A suction chamber at the end of a cutting table is taller than the bulkheads at its two ends. This part closes the gap above a bulkhead and supports one edge of the chamber's removable cover.

Heights are from the floor, distances from the bulkhead's inner face.

- Bulkhead: top edge at 560. Bolt heads on its inner face reach up to 501 and need a socket round them.
- Side walls: inner faces 2630.5 apart.
- Cover: underside at 762. Its M5 screws stand 38 in, at 240, 720 and 1200 either side of the middle.
- Ribs under the cover start 68 in and hang 76 down.
- Suction of 20 mbar puts 2.6 kN along this edge, and a man may step on the cover (1 kN).
- The joint with the bulkhead must be airtight.
- 80 a year.

One fold makes both the missing wall and the seat: an upright web with a flange 60 mm wide along its top. The flange takes the screws at 38 and ends 8 mm before the ribs.

The web reaches down to 525, so it laps the bulkhead by 35 mm. That gives a long lap to weld airtight and stiffens the bulkhead's free edge, with 24 mm left above the bolt heads.

The sheet is 4.76 mm S235. A man's 1 kN at the flange's edge, spread over 300 mm, bends it with 1000 x 55 / (300 x 3.78) = 49 MPa. The threads need the thickness more: M5 gets nearly one diameter, so the cover screws straight in without loose nuts inside the chamber. The blank is laser-cut, folded, then drilled and tapped in a jig.

CAD program (build123d, mm):

```python
"""Bay skirt. y counts from the bulkhead's outer face, so the inner face is at y = PLATE; z is the height from the floor."""

from functools import cache
from build123d import *

PLATE = 6.35
HEAVY = 4.76
SHEET = 3.04
THIN = 1.9
SKIN = 1.52
BEND = {PLATE: 8, HEAVY: 6, SHEET: 4, THIN: 3, SKIN: 3}  # inside radius for each thickness
HALF = 1320  # from the middle to a side wall's outer face
INNER = HALF - HEAVY
SEAT = 560
BAY_TOP = 765
BAY_SEAT, SKIRT_FLANGE, SKIRT_LAP = BAY_TOP - SHEET, 60, 35  # the cover lies on the side walls and on two flanged skirts
SKIRT_SCREWS = [(480 * (k - 2.5), PLATE + 38) for k in range(6)]
Z = Vector(0, 0, 1)
UPWARD = (Align.CENTER, Align.CENTER, Align.MIN)


def across(x):
    return Plane.YZ.offset(x)


def outline(plane, points):
    """A sketch through points (x, y) or (x, y, corner radius)."""
    with BuildSketch(plane) as sketch:
        Polygon(*[p[:2] for p in points], align=None)
        for p in points:
            if len(p) > 2 and p[2]:
                fillet(sketch.vertices().sort_by_distance((p[0], p[1], 0))[0], p[2])
    return sketch.sketch


def folded(plane, path, t):
    """The section of a folded sheet: path is one face, and the metal lies to its left."""
    points = [Vector(p) for p in path]
    normals = [Z.cross(b - a).normalized() for a, b in zip(points, points[1:])]
    near, far = [], []
    for p, a, b in zip(points, [normals[0], *normals], [*normals, normals[-1]]):
        turn, q = a.cross(b).Z, p + (a + b) * (t / (1 + a.dot(b)))
        bent = abs(turn) > 1e-6
        near.append((p.X, p.Y, bent * (BEND[t] + t * (turn > 0))))
        far.append((q.X, q.Y, bent * (BEND[t] + t * (turn < 0))))
    return outline(plane, near + far[::-1])


def boss(spots, way, d, length, mode=Mode.ADD):
    with Locations(*[Plane(tuple(s), z_dir=way) for s in spots]):
        Cylinder(d / 2, length, align=UPWARD, mode=mode)


def drill(spots, way, d, depth):
    boss(spots, way, d, depth, Mode.SUBTRACT)


@cache
def make_bay_skirt():
    with BuildPart() as skirt:  # laps on a bulkhead and stiffens it; its flange is the cover's seat
        extrude(folded(across(0), [(PLATE + SKIRT_FLANGE, BAY_SEAT), (PLATE, BAY_SEAT), (PLATE, SEAT - SKIRT_LAP)], HEAVY), INNER, both=True)
        drill([(x, y, BAY_SEAT) for x, y in SKIRT_SCREWS], -Z, 5, HEAVY)
    return skirt.part


result = make_bay_skirt()
```
